Users open a hose coupling by hooking a gloved finger into a ring at the end of each lever and pulling. Design that ring.

It hangs in a 6 mm round hole that runs straight through a lever end 10.5 mm wide; the metal round the hole is 1.75 mm thick. It must swing freely there, go on without welding or tools at the user's end, and never drop off. From the hole's centre it may hang down 40 mm at most.

Take 120 N as the hardest pull. It gets wet, sees fertiliser splashes and must not scratch a hand. Two go on each coupling, so 100,000 a year.

A key ring meets this: two close turns of wire, wound through the hole, with no joint to weld. Its 34 mm outside diameter leaves 29.6 mm for a gloved finger and hangs about 33 mm below the hole's centre.

The wire is 2.2 mm. Two turns side by side take 4.45 mm of the 6 mm hole. The rest lets the curved wire, which drops 0.9 mm from the middle of the lever end to its faces, pass without jamming.

At worst the crossover between the turns slides into the hole, and two half turns carry the pull, 60 N each: 60 x 15.9 / 1.045 mm³ = 913 MPa. Hard 301 spring stainless, at about 1200 MPa, springs back. A 1.8 mm wire would reach about 1700 MPa and stay bent.

The ring is bent from wire, then tumbled to blunt the cut ends, and stress relieved.

CAD program (FreeCAD, mm):

```python
"""Pull ring."""

import FreeCAD as App
import Part
from FreeCAD import Vector
from math import cos, hypot, radians, sin

RING_D = 34
WIRE_D = 2.2
TURN_GAP = 0.05
CROSSOVER_ANGLE = 30
RING_R = (RING_D - WIRE_D) / 2

half, side = radians(CROSSOVER_ANGLE / 2), (WIRE_D + TURN_GAP) / 2
y, z = RING_R * sin(half), RING_R * cos(half)

# The crossover leaves the first turn along its tangent. The middle of its first arc
# lies on the bisector of that tangent and the chord; the second arc is the first
# turned half round about z.
leave, top = Vector(-side, -y, z), Vector(0, 0, hypot(RING_R, side))
chord = top - leave
bisector = Vector(0, cos(half), sin(half)) + chord / chord.Length
mid = leave + bisector * (chord.dot(chord) / (2 * bisector.dot(chord)))

# The wire's centre line about x: a turn, two arcs that cross over at the top, and a second turn.
path = Part.Wire([
    Part.Arc(Vector(-side, y, z), Vector(-side, 0, -RING_R), leave).toShape(),
    Part.Arc(leave, mid, top).toShape(),
    Part.Arc(top, Vector(-mid.x, -mid.y, mid.z), Vector(side, y, z)).toShape(),
    Part.Arc(Vector(side, y, z), Vector(side, 0, -RING_R), Vector(side, -y, z)).toShape(),
])

profile = Part.Wire([Part.Circle(Vector(-side, y, z), Vector(0, z, -y), WIRE_D / 2).toShape()])
result = path.makePipeShell([profile], True, False, 1)
Part.show(result)
```
